The floor closes the underside of a patrol vehicle's welded mild steel hull, between side walls 297 mm apart, and meets the 1.5 mm nose and tail skins, which come down at 45 degrees, at x = ±208 mm and 12 mm above its underside (origin at the floor's centre). From below it takes a removable belly plate of 372 x 264 mm on a foam gasket, with M4 screws at x ±176, y 0, ±61 and ±122, and at y ±122, x 0 and ±75; the plate brings in a 2.7 kg battery assembly, 144 mm long in x and 210 wide, that must be held at 5 g, and rain must stay out. With the plate off, the rest of the inside goes in through the floor too: a shelf of electronics, 178 mm long in x and 214 wide, and four gearmotors, 175 mm long and 45 thick, for the mounts. Four drive mounts stand on the floor against the walls, each 70 mm long about x = ±125 and 33 mm deep; 200 floors are needed a year.

The floor has to be a frame: open enough for the battery, the shelf and the gearmotors, solid under the mounts. I cut it from 1.5 mm DC01, like the skins it is butt-welded to, and fold both ends up 45 degrees to meet them.

The opening is 330 x 224 mm with 8 mm corners. It passes the 214 mm shelf with 5 mm on each side and the 210 mm battery assembly with 7, and leaves 36.5 mm along each wall, enough for the 33 mm mounts. It is much longer than the battery so that the gearmotors can come up slantwise and slide out to their mounts.

At 5 g the battery and the plate itself, 1.5 kg of 2 mm steel, pull with 4.2 × 49 = 206 N, only 13 N a screw, so the sixteen screws are there to press the gasket evenly. Their holes are 5.4 mm, for closed clinch nuts that let no water through the threads. The widest gap between screws, 101 mm, lies beside the mounts, where a nut would be in the way.

The part in build123d (millimetres):

```python
"""Hull floor. x is forward and z up; the underside lies at z = 60, above the vehicle's origin on the ground."""

from build123d import *

SHEET, BEND_R = 1.5, 1.5
HULL_L, HULL_W = 440, 300
FLOOR_Z = 60
CHIN = 24
NOSE_X, SIDE_Y = HULL_L / 2, HULL_W / 2
FLOOR_X = NOSE_X - CHIN
WALL_Y, INSIDE_Z = SIDE_Y - SHEET, FLOOR_Z + SHEET
SEAM = (NOSE_X - CHIN / 2, FLOOR_Z + CHIN / 2)  # shell and floor are butt-welded here
CLINCH = {3: (4.2, 6.3, 1.5), 4: (5.4, 7.9, 2), 6: (8.7, 11, 4)}  # clinch nuts: shank, body, height
FLOOR_OPENING = (330, 224)
BELLY_SCREWS, BELLY_PITCH = (352, 244), 75
CUT = Mode.SUBTRACT


def rod(d, z0, z1, mode=Mode.ADD):
    with Locations((0, 0, (z0 + z1) / 2)):
        Cylinder(d / 2, abs(z1 - z0), mode=mode)


def slab(length, width, z0, z1, mode=Mode.ADD, r=0):
    with BuildSketch(Plane.XY.offset(z0)) as outline:
        RectangleRounded(length, width, r) if r else Rectangle(length, width)
    add(Solid.extrude(outline.sketch.face(), (0, 0, z1 - z0)), mode=mode)


def beside(points, gap):
    """The polyline that runs gap to the left of points."""
    p = [complex(*q) for q in points]
    left = [1j * (b - a) / abs(b - a) for a, b in zip(p, p[1:])]
    moved = [q + gap * (a + b) / (1 + (a * b.conjugate()).real) for q, a, b in zip(p, left[:1] + left, left + left[-1:])]
    return [(q.real, q.imag) for q in moved]


def strip(points, plane=Plane.XZ, t=SHEET, r=BEND_R):
    """The section of a bent sheet that lies to the left of points."""
    with BuildSketch(plane) as sketch:
        with BuildLine():
            FilletPolyline(*beside(points, t / 2), radius=r + t / 2)
        trace(line_width=t)
    return sketch.sketch


def both_ends(half):
    return [*half, *[(-u, v) for u, v in reversed(half)]]


def belly_holes():
    length, width = BELLY_SCREWS
    return Locations(*GridLocations(length, width / 4, 2, 5).locations, *GridLocations(BELLY_PITCH, width, 3, 2).locations)


with BuildPart() as floor:
    extrude(strip(both_ends([SEAM, (FLOOR_X, FLOOR_Z)])[::-1]), WALL_Y, both=True)
    slab(*FLOOR_OPENING, FLOOR_Z, INSIDE_Z, CUT, r=8)
    with belly_holes():
        rod(CLINCH[4][0], FLOOR_Z, INSIDE_Z, CUT)

result = floor.part
```
